- Covers a robot vacuum's left wheel, caps its arm's pivot and anchors its spring. 100,000 a year.
- Datum: robot's axis at the floor; x forward, y left, z up, mm.
- Wheel: 72 across, y 99 to 115; axle at x −9.7, z 36 when up.
- Arm pivot: x 52.5, z 42; a 27.9 sleeve at y 97 and a 3 pin at y 125 to 135.
- The arm's horn, 4 thick, y 116 to 128.4, stands upright with the wheel down and leans 23.5° forward with it up. Stop it at both ends; 20 N.
- Spring hook: (−31.5, 126.9, 69), pulling 20 N forward.
- Hold down the brush head's 5.6 pivot at x 36, z 19, y 67 to 72.5.
- Drop switch: holes 6.5 apart, centred on (46.3,113).
- Screw posts, 2.9: (−53.5,107,22), (28,88,22), (30,139.5,32).

One ABS moulding does all these jobs, so three screws secure wheel arm, brush head and spring at once. Walls are 1.8 mm.

The roof is flat at z 63, with a hump over the wheel. The hump is concentric with the raised axle and leaves 2.2 mm over the tyre; the rear wall leaves 1.3 mm behind it.

Half-round caps close over the pivot from above. The inboard one, 28.1 mm across, bears on the sleeve, and a thin wall outside the arm forks over the pin. The side walls run on into the caps and carry the load.

The horn passes through a slot in the roof, and the slot's two ends are the stops.

The spring hooks under the nose of a post with a buttress ahead of it. Above the buttress the post is about 4.1 × 3.9 mm. There, 20 N at 3.9 mm gives about 7 MPa, modest for a lasting load on ABS. A window under the nose lets the mould form it without a slide.

The part in CadQuery (millimetres):

```python
"""Left wheel housing."""

import math
import cadquery as cq

WALL = 2
THIN = 1.8
DRAFT = 0.6
BIG, SMALL = 2.9, 2.2  # thread-forming screws
PILOT = {BIG: 2.3, SMALL: 1.75}
CLEAR = {BIG: 3.2, SMALL: 2.4}
BOSS = {BIG: 6, SMALL: 4.8}
COVE = 1  # radius of inside corners, about half a wall
SHUT_OFF = 3  # edges along which a mould's halves shut on each other lean by so many degrees
SEAM = 46
TOP = 80.5
WHEEL_TRAIN = [(0.5, 12, 30), (0.5, 14, 40), (0.6, 14, 45), (0.8, 14, 38)]
CASE_H = 12.4
PAD_TOP = 15.6


def stations(train):
    """Distance of each shaft from the motor's."""
    return [sum(m * (a + b) / 2 for m, a, b in train[:k]) for k in range(len(train) + 1)]


def polar(r, angle, centre=(0, 0)):
    return centre[0] + r * math.cos(math.radians(angle)), centre[1] + r * math.sin(math.radians(angle))


PIVOT_X, PIVOT_Z, ARM_Y, ARM_DROP, ARM_SWING = 52.5, 42, 116, 29, 23.5
ARM_SHAFTS = stations(WHEEL_TRAIN)
ARM_L = ARM_SHAFTS[-1]
RIDE_X, RIDE_Z = polar(ARM_L, 180 + ARM_DROP - ARM_SWING, (PIVOT_X, PIVOT_Z))
SLEEVE_D = 28.4
SLEEVE_DRAFT = 0.75
SADDLES = (96, 114.7)
HORN_W = 4
HORN_TIP = 3
PIVOT_PIN = (3, 10)
HOOD_X, HOOD_Y, HOOD_Z, HOOD_ROOF, HOOD_NOSE, HUMP_R, HUMP_Y = (-49, 36), (95, 135), 22, 63, 73, 40, 118.5
HOOD_SCREWS = [(-53.5, 107, HOOD_Z), (28, 88, HOOD_Z), (30, 139.5, 32)]
WHEEL_SPRING = dict(wire=0.9, outer=7.5, active_coils=46, free_length=54, fitted_length=82)
SPRING_Y, SPRING_Z = ARM_Y + CASE_H - HORN_TIP / 2, 69
SPRING_X = PIVOT_X - HORN_W / 2 - WHEEL_SPRING["fitted_length"]
POST_NOSE = (-5.4, 1)  # from the spring's hook
SWITCH_AT = (PIVOT_X - HORN_W / 2 - 4.2, 113)
SWITCH_HOLES = 6.5
FLOAT_X = 36
FLOAT_Y = 67
SIDES = (1, -1)


def rect(x0, x1, y0, y1):
    """Corners of a rectangle, counterclockwise."""
    (x0, x1), (y0, y1) = sorted((x0, x1)), sorted((y0, y1))
    return [(x0, y0), (x1, y0), (x1, y1), (x0, y1)]


def prism(corners, z0, z1, draft=DRAFT):
    """An extrusion of counterclockwise corners from z0 to z1 that narrows toward z1."""
    if not draft:
        return cq.Workplane(origin=(0, 0, z0)).polyline(corners).close().extrude(z1 - z0)
    inset = abs(z1 - z0) * math.tan(math.radians(draft))
    near, far = [], []
    for a, b, c in zip(corners[-1:] + corners[:-1], corners, corners[1:] + corners[:1]):
        u = cq.Vector(b[0] - a[0], b[1] - a[1], 0).normalized()
        v = cq.Vector(c[0] - b[0], c[1] - b[1], 0).normalized()
        near.append(cq.Vector(b[0], b[1], z0))
        far.append(cq.Vector(b[0], b[1], z1) + (v - u) * (inset / u.cross(v).z))
    sides = [[near[i - 1], near[i], far[i], far[i - 1]] for i in range(len(corners))]
    faces = [cq.Face.makeFromWires(cq.Wire.makePolygon(points, close=True)) for points in [near, far, *sides]]
    return cq.Workplane(obj=cq.Solid.makeSolid(cq.Shell.makeShell(faces)))


def cone(d, centre, z0, z1, draft):
    """A round prism, d wide at z0, that narrows toward z1."""
    h = abs(z1 - z0)
    way = cq.Vector(0, 0, math.copysign(1, z1 - z0))
    return cq.Solid.makeCone(d / 2, d / 2 - h * math.tan(math.radians(draft)), h, cq.Vector(*centre, z0), way)


def inside_corners(body, z=None):
    """The sharp inside edges of the piece so far; with z, those that lie at that height."""
    solid = body.solids().val()
    beside = {}
    for face in solid.Faces():
        for edge in face.Edges():
            if z is None or all(abs(edge.positionAt(u).z - z) < 0.01 for u in (0, 0.5, 1)):
                normal = face.normalAt(edge.positionAt(0.5))
                beside.setdefault(edge.hashCode(), (edge, []))[1].append(normal)
    return [
        edge
        for edge, normals in beside.values()
        if len(normals) == 2
        and normals[0].cross(normals[1]).Length > 0.5
        and solid.isInside(edge.positionAt(0.5) + (normals[0] - normals[1]) * 0.01)
    ]


def saddle_d(y):
    """The seats follow the taper of the arm's sleeve."""
    return SLEEVE_D + 0.2 - 2 * (ARM_Y - y) * math.tan(math.radians(SLEEVE_DRAFT))


def cradle(d, x, z, y0, y1):
    """A half-round seat that opens down, from y0 to y1."""
    flare = 30 * math.tan(math.radians(1))
    return (
        cq.Workplane("XZ", origin=(x, y0, z))
        .moveTo(-d / 2, 0)
        .threePointArc((0, d / 2), (d / 2, 0))
        .lineTo(d / 2 + flare, -30)
        .lineTo(-d / 2 - flare, -30)
        .close()
        .extrude(y0 - y1)
    )


def hood(inset, end, roof):
    """A drafted block up to the roof, with the hump over the wheel."""
    (x0, x1), (y0, y1) = HOOD_X, HOOD_Y
    hump = (
        cq.Workplane("XZ", origin=(RIDE_X, y0 - 1, RIDE_Z))
        .circle(HUMP_R - inset)
        .extrude(y0 - y1)
        .intersect(prism(rect(x0 - 2, x1 + 2, y0 - 2, HUMP_Y - inset), HOOD_Z, TOP))
    )
    room = prism(rect(x0 - 5, x1 + 5, y0 - 5, y1 + 5), HOOD_Z, roof, 0).union(hump)
    return prism(rect(x0 + inset, end, y0 + inset, y1 - inset), HOOD_Z, TOP).intersect(room)


def under_nose():
    """The room below the wheel housing's roof, ahead of its side walls."""
    return prism(rect(HOOD_X[1] - 0.2, 120, HOOD_Y[0] - 12, 180), HOOD_ROOF - THIN, HOOD_Z, -SHUT_OFF)


def under_ear():
    """The room below its raised outboard ear."""
    x, y, z = HOOD_SCREWS[2]
    return prism(rect(x - 4, x + 4, HOOD_Y[1] - 0.6, y + 3.2), z, HOOD_Z, -SHUT_OFF)


def spring_post(profile):
    """A side view, measured from the spring's hook, between the post's two tapered flanks."""
    flanks = rect(SPRING_X - 25, SPRING_X + 25, SPRING_Y - 2.15, SPRING_Y + 2.15)
    return (
        cq.Workplane("XZ", origin=(SPRING_X, HOOD_Y[0], SPRING_Z))
        .polyline(profile)
        .close()
        .extrude(HOOD_Y[0] - HOOD_Y[1])
        .intersect(prism(flanks, HOOD_ROOF - THIN + 0.5, TOP, SHUT_OFF))
    )


def make_left_wheel_housing():
    """Covers the wheel, caps the pivots of the arm and the brush head, and anchors the spring"""
    (x0, x1), (y0, y1), under = HOOD_X, HOOD_Y, HOOD_ROOF - THIN
    horn_y = ARM_Y + CASE_H + 0.4
    horn_x = PIVOT_X + (HOOD_ROOF - PIVOT_Z) * math.tan(math.radians(ARM_SWING)) + HORN_W / 2 / math.cos(math.radians(ARM_SWING))
    p = hood(0, x1, HOOD_ROOF).cut(hood(THIN, x1 + 1, under)).cut(under_nose())
    nose = [(x1 - 1, y0 + 0.6), (HOOD_NOSE, y0 + 0.6), (HOOD_NOSE, horn_y - 0.5), (horn_x + 2, horn_y + 4), (PIVOT_X + 7, y1 - 1), (x1 - 1, y1 - 1)]
    p = p.union(prism(nose, under, HOOD_ROOF, 0))

    # The inboard cap bears on the motor sleeve, the middle one only under a blow; the side walls run on into them and carry the wheel's load
    for y, start, relief in ((SADDLES[0] + 0.8, x1 - 12, 0), (SADDLES[1], x1 - 4, 0.6)):
        p = p.union(prism(rect(start, PIVOT_X + 16, y - 0.8, y + 0.8), PIVOT_Z - 2, under + 0.5, -DRAFT))
        p = p.cut(cradle(saddle_d(y) + relief, PIVOT_X, PIVOT_Z, y - 1.8, y + 1.8))

    # The thrust wall outside the arm forks over the pivot pin
    p = p.union(prism(rect(x1 - 12, PIVOT_X + 6, ARM_Y + PAD_TOP + 0.4, ARM_Y + PAD_TOP + 2.1), PIVOT_Z - 4, under + 0.5, -DRAFT))
    coves = []
    for e in inside_corners(p):
        middle = e.positionAt(0.5)
        if y0 + THIN <= middle.y <= y1 - THIN and (middle.z > under - 0.1 and e.Length() > 5 or middle.x < x0 + 2 * THIN):
            coves.append(e)
    p = p.newObject(coves).fillet(COVE)
    mouth = (
        cq.Workplane("XZ", origin=(PIVOT_X, ARM_Y + PAD_TOP, PIVOT_Z))
        .polyline([(0, -1), (-3, -5), (3, -5)])
        .close()
        .extrude(ARM_Y + PAD_TOP - y1)
    )
    p = p.cut(cradle(PIVOT_PIN[0] + 0.1, PIVOT_X, PIVOT_Z, ARM_Y + PAD_TOP, y1).union(mouth))

    # The ends of this slot stop the horn
    p = p.cut(prism(rect(PIVOT_X - HORN_W / 2, horn_x, ARM_Y - 0.2, horn_y), HOOD_ROOF, under - COVE, 0))

    # The spring hooks under the nose of a buttressed post; the window under it lets the mould form the nose
    p = p.union(spring_post([(-4.1, under - SPRING_Z), (14, under - SPRING_Z), (13, -4.4), (-0.05, -3.9), (-0.2, 2.6), (-5.3, 2.6), POST_NOSE, (-4.25, 0.8)]))
    p = p.cut(prism(rect(SPRING_X - 6.6, SPRING_X - 4.11, SPRING_Y - 2.4, SPRING_Y + 2.4), under, HOOD_ROOF, 0))

    # A peg and a screw hold the drop switch
    peg, screw = [(SWITCH_AT[0], SWITCH_AT[1] + side * SWITCH_HOLES / 2) for side in SIDES]
    p = p.union(cq.Workplane(origin=(*peg, under + 0.5)).circle(1.9 / 2).extrude(HOOD_ROOF + 3 - under - 0.5))
    p = p.union(cone(BOSS[SMALL], screw, HOOD_ROOF - 6.9, under + 0.5, -DRAFT))
    p = p.cut(cone(PILOT[SMALL] + 0.12, screw, HOOD_ROOF, HOOD_ROOF - 7, 0.7))

    # Three screw ears; the inboard one reaches over the brush head's pivot
    (ax, ay, az), (bx, by, bz), (cx, cy, cz) = HOOD_SCREWS
    p = p.union(prism(rect(ax - 4, x0 + 1, ay - 4.6, ay + 4.6), az, az + WALL))
    for side in SIDES:
        p = p.union(prism(rect(ax - 3, x0 + 1, ay + side * 3.1, ay + side * 4.5), az + 1, az + 6.5))
    ear = [(bx - 5, y0 + 1), (bx - 5, FLOAT_Y + 6), (bx - 1, FLOAT_Y + 2), (FLOAT_X + 5, FLOAT_Y + 2), (FLOAT_X + 5, FLOAT_Y + 7), (bx + 5, FLOAT_Y + 7), (bx + 5, y0 + 1)]
    p = p.union(prism(ear, bz, bz + WALL))
    for rib in (rect(bx - 4.9, bx - 3.3, FLOAT_Y + 7, y0 + 1), rect(bx + 3.3, bx + 4.9, FLOAT_Y + 2.5, y0 + 1)):
        p = p.union(prism(rib, bz + 1, bz + 7))
    p = p.union(prism(rect(cx - 4, cx + 4, y1 - 1, cy + 3.2), cz, cz + WALL))
    p = p.union(under_ear().intersect(prism(rect(x0, x1 + 1, y0, y1 + 0.3), cz, HOOD_Z).cut(under_nose())))
    coves = [e for e in inside_corners(p, bz + WALL) if abs(e.positionAt(0.5).x - bx) < 3.5]
    p = p.newObject(coves).fillet(COVE / 2)
    return p.cut(
        cq.Workplane(origin=(0, 0, HOOD_Z))
        .pushPoints([s[:2] for s in HOOD_SCREWS])
        .circle(CLEAR[BIG] / 2)
        .extrude(SEAM - HOOD_Z)
    )


result = make_left_wheel_housing()
```
